Two equal blocks stand left and right of a glass syringe and keep it upright. Datum: the barrel's axis, and the underside of its flange for heights.

The barrel is 8 mm thick and the flange 14 mm. Behind is a flat holder, 5 mm from the axis, 36 mm wide and reaching from 0.1 to 79 mm below the flange. A rib on it, 8 mm wide, carries the barrel. The holder has an M3 thread 11 mm to each side, 27 mm below the flange. In front a latch bar, 18 mm high, lies across both blocks, 5 mm ahead of the axis. It is screwed to each with an M3 screw, 11 mm to the side and 55 mm below the flange.

The syringe is pushed down with up to 60 N. Staff swap the blocks by hand for other syringe sizes, without tools. 400 a year.

The same block serves left and right if it is symmetrical about its own middle, so both holes lie on its centre line, 11 mm from the syringe.

At 13.9 mm wide, two blocks centred on their screws leave 8.1 mm between them, 0.05 mm a side for the 8 mm barrel. Pushed against the rib's flanks they leave only 8 mm, and the barrel has no play, so it goes in while their screws are loose. Each is 10 mm deep, from the holder to the latch bar, and 78.9 mm long, so its top sits under the glass flange and takes the push. Its screw hole lets it sit up to 0.2 mm low, which would leave the push to the holder behind the barrel; so each block is pushed up to the flange before its screw is tightened.

One hole is a 3.4 mm clearance for the screw into the holder. The other is an M3 thread through the full 10 mm for the latch bar. Between them a recess, 6 × 14 mm and 3 mm deep, gives a fingernail hold to slide the block off sideways, away from the rib. Its walls are straight, so it gives no hold for a pull to the front.

Aluminium 6061 bar needs only light milling, and its threads bear repeated use by hand better than plastic would.

The part in build123d (millimetres):

```python
"""Clamp block. A pair guides the barrel and carries its flange; other pairs fit other syringes. A fingernail in the recess slides it off sideways.
x = 0 is the block's own middle, 11 mm from the barrel's axis; y = 0 is level with that axis, and the flange's underside is at z = 214."""

from build123d import *

RIGHT = (1, 0, 0)
BACK = (0, 1, 0)
UP = (0, 0, 1)
M3 = 3
CLEAR_M3 = 3.4


def spot(place, x=0, y=0, z=0):
    """A point of a placed piece."""
    return (place * Pos(x, y, z)).position


SYRINGE_Z = (132, 216)
SYRINGE_FLANGE = (14, 2)
HOLDER_Y = (5, 20)
HOLDER_BOTTOM = 135
HOLDER_TOP = SYRINGE_Z[1] - SYRINGE_FLANGE[1] - 0.1
JAW_W = 13.9
JAW_FACE = -5
JAW_KNOB_Z = 187
JAW_RECESS = (6, 14, 3)
JAW_RECESS_Z = 173
LATCH_SCREW_Z = 159
ACROSS = {"x": (Plane.YZ, RIGHT), "y": (Plane.XZ, BACK), "z": (Plane.XY, UP)}
CUT = Mode.SUBTRACT


def prism(axis, sketch, start, end, mode=Mode.ADD, at=Pos()):
    """Extrudes a sketch along an axis; the sketch has the other two coordinates in their order."""
    plane, way = ACROSS[axis]
    faces = at * Pos(Vector(way) * start) * plane.location * sketch
    extrude(faces.faces(), amount=end - start, dir=spot(at, *way) - spot(at), mode=mode)


def pads(centres, width, height, radius=0):
    """A sketch of rectangles; a radius of half the narrow side makes them slots."""
    with BuildSketch(mode=Mode.PRIVATE) as sketch:
        with Locations(*centres):
            if 2 * radius >= min(width, height):
                SlotOverall(max(width, height), min(width, height), rotation=90 * (height > width))
            elif radius:
                RectangleRounded(width, height, radius)
            else:
                Rectangle(width, height)
    return sketch.sketch


def discs(centres, d):
    with BuildSketch(mode=Mode.PRIVATE) as sketch:
        with Locations(*centres):
            Circle(d / 2)
    return sketch.sketch


def block(x0, x1, y0, y1, z0, z1, mode=Mode.ADD):
    with Locations((x0, y0, z0)):
        Box(x1 - x0, y1 - y0, z1 - z0, align=Align.MIN, mode=mode)


width, length, depth = JAW_RECESS
with BuildPart() as jaw:
    block(-JAW_W / 2, JAW_W / 2, JAW_FACE, HOLDER_Y[0], HOLDER_BOTTOM, HOLDER_TOP)
    prism("y", pads([(0, JAW_RECESS_Z)], width, length, width), JAW_FACE, JAW_FACE + depth, CUT)
    for z, d in ((JAW_KNOB_Z, CLEAR_M3), (LATCH_SCREW_Z, M3)):
        prism("y", discs([(0, z)], d), JAW_FACE, HOLDER_Y[0], CUT)

result = jaw.part
```
